Job: close the end of a cylindrical heater and keep its fibre insulation from moving lengthwise. Distances run inward from the front face of the fibre end piece, which the ring covers.

- Casing: inside diameter 298.4 mm, starting at 1.2 mm. It has eight 4 mm holes at 45° steps, 13.2 mm in, for 3.2 mm blind rivets.
- Fibre end piece: 288 mm outside diameter as far as 17 mm, then 295.5 mm as far as 23.2 mm.
- A fibre block of 242 mm diameter passes through the ring into the end piece.
- The furnace's soft collar presses on a flat face between 250 and 290 mm diameter.
- Surroundings: hot air, no paint or zinc.
- Both ends use the same piece, so 600 are needed a year.

At 600 a year a spinning mandrel is enough, and a drawing die is hard to justify. The ring is spun from 0.8 mm stainless 304, drilled in a jig and polished.

Its 248 mm opening clears the fibre block by 3 mm all round. The flange is 297.9 mm outside, which leaves 0.25 mm of radial play in the casing. Inside, it clears the larger step of the end piece by 0.4 mm.

The flange is 22 mm deep from the outer face. The rivets sit 14 mm from that face, so about 6 mm of metal remains behind the holes. Their holes are 3.3 mm here; the casing's larger holes take up the error.

The corner has a 2 mm inside radius, which suits spinning. Outside it is 2.8 mm, so the end face stays flat out to about 292 mm and the collar has its full seat.

The model, in build123d:

```python
"""End ring. y runs inward from its outer face, so the front face of the fibre end piece lies at y = 0.8."""

from build123d import *

SHELL_R = 150
SHEET = 0.8
SEAM = -90
RING_BORE, RING_CORNER = 248, 2
RING_DEPTH, RING_PLAY = 22, 0.25  # the flange inside the shell
RIVET_HOLE = 3.3
RING_RIVETS, RING_RIVET_Y = 8, 14
INSIDE_R = SHELL_R - SHEET
RING_R = INSIDE_R - RING_PLAY
RING_ANGLES = [SEAM + i * 360 / RING_RIVETS for i in range(RING_RIVETS)]


def radial(angle, y, radius):
    """A place about the bore, with z pointing outward."""
    return Rot(Y=angle) * Pos(0, y, radius)


with BuildPart() as ring:
    with BuildSketch() as section:
        Polygon((RING_BORE / 2, 0), (RING_R, 0), (RING_R, RING_DEPTH), (RING_R - SHEET, RING_DEPTH),
                (RING_R - SHEET, SHEET), (RING_BORE / 2, SHEET), align=None)
        fillet(section.vertices().sort_by_distance((RING_R - SHEET, SHEET))[0], RING_CORNER)
        fillet(section.vertices().sort_by_distance((RING_R, 0))[0], RING_CORNER + SHEET)
    revolve(axis=Axis.Y)
    with Locations(*[radial(a, RING_RIVET_Y, RING_R) for a in RING_ANGLES]):
        Hole(RIVET_HOLE / 2, 2 * SHEET)

result = ring.part
```
